A lever with two hooks holds a drive cage down in its bracket. Each hook pulls on one of these pins, and the same pin locates the cage. Distances are from the outer face of the bracket's 1 mm wall.

- Outside: the hook's slot is 6.6 mm wide and the hook lies from 0.7 to 4.1 mm out. It slides round the pin at each opening.
- Inside: the cage's wall lies from 3.4 to 4.4 mm in. Its slot, 3.3 mm wide, drops over the pin and sets the cage lengthwise. A drive's side may come to 5.7 mm in.
- Load across the pin in a shock: 87 N at the hook, or 65 N at the cage's slot.
- Dry server air.
- 40,000 a year.

One pin has two jobs on opposite sides of a wall, so I make it a stepped pin that passes through. It is cold headed from C10C, which is soft enough to stake, and zinc plated.

The 6 mm body is 4.5 mm long and covers the hook's full width. Its shoulder seats on the wall. The 4.2 mm tail fills the hole: 87 N at 2.4 mm gives 87 x 2.4 / 7.3 = 29 MPa there.

Inside, a 3 mm pilot runs on to 4.7 mm, through the cage's wall and 1 mm short of the drive. It has 0.15 mm of play each side in the slot. Only the ring round the pilot is upset, into a cone 0.4 mm high, so the pilot keeps its size. Where it leaves that cone it sees 65 x 2.5 / 2.65 = 61 MPa.

The part in OpenSCAD (millimetres):

```openscad
// Cam pin.

$fn = 96;

T = 1;
CAM_PIN_D = 6;
CAM_PIN_L = 4.5;
CAM_PIN_TAIL = 4.2;
CAM_PILOT_D = 3;
CAM_PILOT_L = 3.7;  // inside the wall
STAKE_RIM = 0.7;
STAKE_H = 0.4;
CHAMFER = 0.3;

// Outline of a pin's tail through the sheet, under z = 0: staked over round a core that stays as it is.
function tail(d, high = STAKE_H) =
    let (r = d / 2, rim = d / 2 + STAKE_RIM)
    [[r, -T - high], [rim, -T], [r, -T], [r, 0]];

// Outline of a plain pin or head, over z = 0.
function body(d, length) =
    [[d / 2, 0], [d / 2, length - CHAMFER], [d / 2 - CHAMFER, length], [0, length]];

module cam_pin_profile() {
    r = CAM_PILOT_D / 2;
    tip = -T - CAM_PILOT_L;
    polygon(concat(
        [[0, tip], [r - CHAMFER, tip], [r, tip + CHAMFER], [r, -T - STAKE_H]],
        tail(CAM_PIN_TAIL),
        body(CAM_PIN_D, CAM_PIN_L)
    ));
}

rotate_extrude() cam_pin_profile();
```
